A towing vehicle's tail needs a side member that carries one free wheel and joins two hitch plates to the frame. Measure from the wheel axis, 80 mm above the floor. A frame wall stands 87 mm ahead; both hitch plates are 15 mm thick and end 111 mm behind, with undersides 10 mm below and 45 mm above the axis. The upper one meets this part along its whole length, the lower only from 111 to 30 mm behind. The axle has an M20 end and a 32 mm collar that bears on the outer face, 45 mm inboard of the wheel's middle; a nut 30 mm across flats closes the inner side. The wheel must drop out downward with the nut loose. It loads the axle with 2 kN upward and 600 N sideways at the floor. Indoor use; 200 a year.

The wheel pushes up and must leave downward, so a slot open at the bottom suits both: load seats the axle and only the nut holds it in. The slot is 20.5 mm wide and ends round at the axis, leaving 49.8 mm of steel above.

The part is flat, so I laser-cut it from S235, which welds readily to wall and plates. It is 198 mm long, from the wall to the plates' ends, and 90 mm high, with its top flush with the upper plate.

Thickness follows from sideways bending just above the slot. The wheel's load acts 52.5 mm from the plate's middle: 105 Nm, plus 600 N × 90 mm = 54 Nm. Over an effective width of 100 mm, 15 mm plate sees 159,000 / 3,750 = 42 MPa. With 6 mm plate it would be about 250 MPa, above yield. The two free rear corners are rounded to 8 mm.

CAD program (CadQuery, mm):

```python
"""Cheek. The axle drops out of its slot.

x runs forward and y up from the floor; the wheel axis is at (125, 80).
"""

import cadquery as cq

THICK = 15
REAR_WALL_X = 212
CHEEK_Z = (50, 140)
JAW_X = 14
REAR_X = 125
REAR_D = 160
AXLE_THREAD = 20

slot = (
    cq.Workplane("XY")
    .center(REAR_X, REAR_D / 4)
    .slot2D(REAR_D / 2 + AXLE_THREAD + 0.5, AXLE_THREAD + 0.5, 90)
    .extrude(THICK)
)

result = (
    cq.Workplane("XY")
    .center((JAW_X + REAR_WALL_X) / 2, sum(CHEEK_Z) / 2)
    .rect(REAR_WALL_X - JAW_X, CHEEK_Z[1] - CHEEK_Z[0])
    .extrude(THICK)
    .edges("|Z and <X")
    .fillet(8)
    .cut(slot)
)
```
